In a harvester head the lower knives work in a bay between a shelf and the saw plate, 235 mm apart, and this piece ties the two together at the bay's outer edge and joins the back plate above. Depths count from the back plate's underside: the knife's pin lies at depth 193, 15 to 28 mm inward of this piece, with a hub of 76 mm diameter, and its lever sweeps a radius of 112 mm round the pin, nowhere closer than 50 mm to the shelf. A limb stopped by the knife pushes the saw plate away with up to 25 kN; 120 pieces are needed a year, the same for left and right.

A flat tie does the job, laser-cut from 12.7 mm S355 and welded on three edges to shelf, saw plate and back plate.

The lever decides its depth. The sweep reaches up to depth 193 - 112 = 81 mm, so the plate stops at 75 mm and leaves 6 mm. Even there its section is 75 × 12.7 mm, and the full 25 kN pulls it with 26 MPa. It can't carry that load alone, though: the pin lies 193 - 37.5 = 155.5 mm below the section's middle, and the moment of 25 kN × 155.5 mm = 3.9 kNm on a section modulus of 12.7 × 75² / 6 = 11,900 mm³ would add 327 MPa and bring it to at least 353 MPa, the yield of S355. The bending is left to the frame's spine, a box 175 mm deep between the knives that is welded to the same saw plate and back plate. There it comes to 3.9 kNm / 0.175 m = 22 kN in the front plate, or 47 MPa in its narrowest section of 476 mm².

Next to the shelf no lever passes, so for the first 17 mm the plate goes down to 147 mm and gives a longer weld on the shelf. It stays clear of the hub there. A slanted edge with a 22 mm radius leads from the deep part to the shallow one, so that the corner doesn't start a crack. Being flat and symmetrical through its thickness, one piece serves both sides.

The part in CadQuery (millimetres):

```python
"""Bay side. x runs from the shelf (305) to the saw plate (540); the back plate's underside lies at y = -74.7, and depths run from there toward -y."""

import cadquery as cq

T13 = 12.7
BACK = -62  # the back plate's outer face
UNDER = BACK - T13
LOWER_BAY = (305, 540)
SAW_PLATE = LOWER_BAY[1]

plate = (
    cq.Workplane("XY")
    .polyline([(LOWER_BAY[0], UNDER), (LOWER_BAY[0], -222), (322, -222), (335, -150), (SAW_PLATE, -150), (SAW_PLATE, UNDER)])
    .close()
    .extrude(T13)
    .edges(cq.selectors.NearestToPointSelector((335, -150, T13 / 2)))
    .fillet(22)
)

result = plate
```
